- Corner upright of an open rack for six units of 19 inch equipment.
- Floor and lid are 1.5 mm trays, 500 × 370 mm outside, 320.7 mm apart over all. Their edges are turned in by 25 mm, with an inner bend radius of 1.5 mm. The posts stand inside these edges.
- Each tray takes two M5 screws into the post, 14 mm from its outer face: one from the front, 232.55 mm from the rack's middle, and one from the side, 22 mm behind the post's front face.
- Equipment: cases 430 mm wide; holes 465.1 mm apart across the rack, at 6.35, 22.225 and 38.1 mm in every 44.45 mm; M5 screws from the front.
- The heaviest unit weighs 11 kg, is 392 mm deep and hangs by its ears alone.
- Needed: 600 a year, one design for all four corners if possible.

An upright with a face for the equipment and a face for the side screws is an angle. I laser-cut it from 2 mm DC01 and bend it once: a 24 mm rail and a 45 mm side. Two rails leave 449 mm between them, so the 430 mm cases pass.

The length is 314.7 mm, which clears the trays' inner bends at both ends.

Screws come from outside and nobody can hold a nut behind, so the holes are 6.4 mm for M5 self-clinching nuts. The rail has all 18 equipment holes plus one at each end for the trays; the side has two. The pattern is the same from either end, so one part turned over serves all four corners.

The load is small. 11 kg at 196 mm is 21 Nm; over two posts and 165 mm between ear screws, that is 64 N of pull. The side also has a row of 9.5 mm square windows.

CAD program (CadQuery, mm):

```python
"""Rack post. Its corner lies at the origin; the rail runs along -x, the side along +y."""

import cadquery as cq

UNIT = 44.45
RAIL_PITCH = 465.1
UNITS = 6
UNIT_HOLES = (6.35, 22.225, 38.1)
RACK_W = 500
RACK_EDGE = 27
RACK_H = UNITS * UNIT + 2 * RACK_EDGE
TRAY_T = 1.5
TRAY_R = 1.5
POST_T, POST_R, POST_RAIL, POST_SIDE, POST_SCREW_Z, POST_SCREW_IN = 2, 2, 24, 45, 14, 22
CLINCH_HOLE = 6.4  # for M5 self-clinching nuts


def bent_angle(leg_u, leg_v, t, r, half):
    """A sheet bent square, its outer corner at the origin and its legs along -u and +v."""
    return (
        cq.Workplane("XY")
        .polyline([(0, 0), (0, leg_v), (-t, leg_v), (-t, t), (-leg_u, t), (-leg_u, 0)])
        .close()
        .extrude(half, both=True)
        .edges(cq.selectors.NearestToPointSelector((0, 0, 0)))
        .fillet(r + t)
        .edges(cq.selectors.NearestToPointSelector((-t, t, 0)))
        .fillet(r)
    )


POST_X = RACK_W / 2 - TRAY_T
POST_HALF = RACK_H / 2 - TRAY_T - TRAY_R
POST_ENDS = [s * (RACK_H / 2 - POST_SCREW_Z) for s in (-1, 1)]
RAIL_HOLES = [(u - UNITS / 2) * UNIT + h for u in range(UNITS) for h in UNIT_HOLES]
POST_WINDOW, POST_WINDOW_IN = 9.5, 30

rail_holes = (
    cq.Workplane("XZ")
    .pushPoints([(RAIL_PITCH / 2 - POST_X, z) for z in RAIL_HOLES + POST_ENDS])
    .circle(CLINCH_HOLE / 2)
    .extrude(-POST_T)
)
side_holes = (
    cq.Workplane("YZ")
    .pushPoints([(POST_SCREW_IN, z) for z in POST_ENDS])
    .circle(CLINCH_HOLE / 2)
    .extrude(-POST_T)
)
windows = (
    cq.Workplane("YZ")
    .pushPoints([(POST_WINDOW_IN, z) for z in RAIL_HOLES])
    .rect(POST_WINDOW, POST_WINDOW)
    .extrude(-POST_T)
)

post = (
    bent_angle(POST_RAIL, POST_SIDE, POST_T, POST_R, POST_HALF)
    .cut(rail_holes)
    .cut(side_holes)
    .cut(windows)
)

result = post
```
